A pneumatic carriage runs up and down a column and is caught at each end of its stroke by a small shock absorber. We need the piece that carries the absorber, 300 a year, two to a machine: one above the carriage and one below.

- The column face has two M4 threaded holes for each, 12 mm apart on a vertical line, in 10 mm plate.
- The absorber is threaded M10 x 1 over 50 mm. It stands upright on the same line, 29 mm ahead of the face, and is locked by a nut 12.7 across flats and 3 thick.
- The plunger end of its threaded body lies toward the carriage, 42 mm from the nearer hole on the upper one and 16 mm on the lower.
- The carriage comes to within 27 mm of the nearer hole.
- Force along the absorber, away from the carriage: 300 N on average. Design for 600 N.
- A coil spring runs 19 mm to the left of the line.

600 N at 29 mm from the column is 17.4 N m, and two M4 screws have to hold it. I use an L shape: a 10 mm shelf for the absorber's thread and a 35 mm leg pointing away from the carriage. The push then tips the bracket about the leg's far end. The screw nearer the shelf has an 18 mm lever and the other 6 mm, so the nearer one carries 17,400 x 18 / (18² + 6²) = 870 N, well within an M4.

The shelf bends where it leaves the 15 mm thick leg: 600 x 14 mm on a 15 x 10 section is 34 MPa, low for 6061-T6. It ends 17 mm from the nearer hole, so the carriage passes 10 mm clear. The nut has over 6 mm to the leg.

The bracket is symmetrical about its middle, so the lower one is the same piece turned over. It is milled from bar 15 mm wide, with the screw heads sunk in the leg's front.

The model, in CadQuery:

```python
"""Absorber bracket, drawn as the upper one: y = 0 is the column face, z = 0 the shelf's face toward the carriage, 17 mm below the nearer hole."""

import cadquery as cq

CLEARANCE = {3: 3.4, 4: 4.5, 5: 5.5, 6: 6.6}
COUNTERBORE = {3: (6.5, 3.5), 4: (8, 4.5), 5: (9, 5.5)}
plate = 10
absorber_y = -29
absorber_d = 10
absorber_bracket_w, absorber_bracket_h, absorber_leg, absorber_shelf = 15, 35, 15, 38
absorber_screw_z = [17, 29]

part = (
    cq.Workplane("YZ")
    .polyline(
        [
            (0, 0),
            (0, absorber_bracket_h),
            (-absorber_leg, absorber_bracket_h),
            (-absorber_leg, plate),
            (-absorber_shelf, plate),
            (-absorber_shelf, 0),
        ]
    )
    .close()
    .extrude(absorber_bracket_w / 2, both=True)
)

part = (
    part.copyWorkplane(cq.Workplane("XZ", origin=(0, -absorber_leg, 0)))
    .pushPoints([(0, z) for z in absorber_screw_z])
    .cboreHole(CLEARANCE[4], *COUNTERBORE[4], depth=absorber_leg)
)

part = (
    part.copyWorkplane(cq.Workplane("XY", origin=(0, 0, plate)))
    .pushPoints([(0, absorber_y)])
    .hole(absorber_d, plate)  # M10 x 1
)

result = part
```
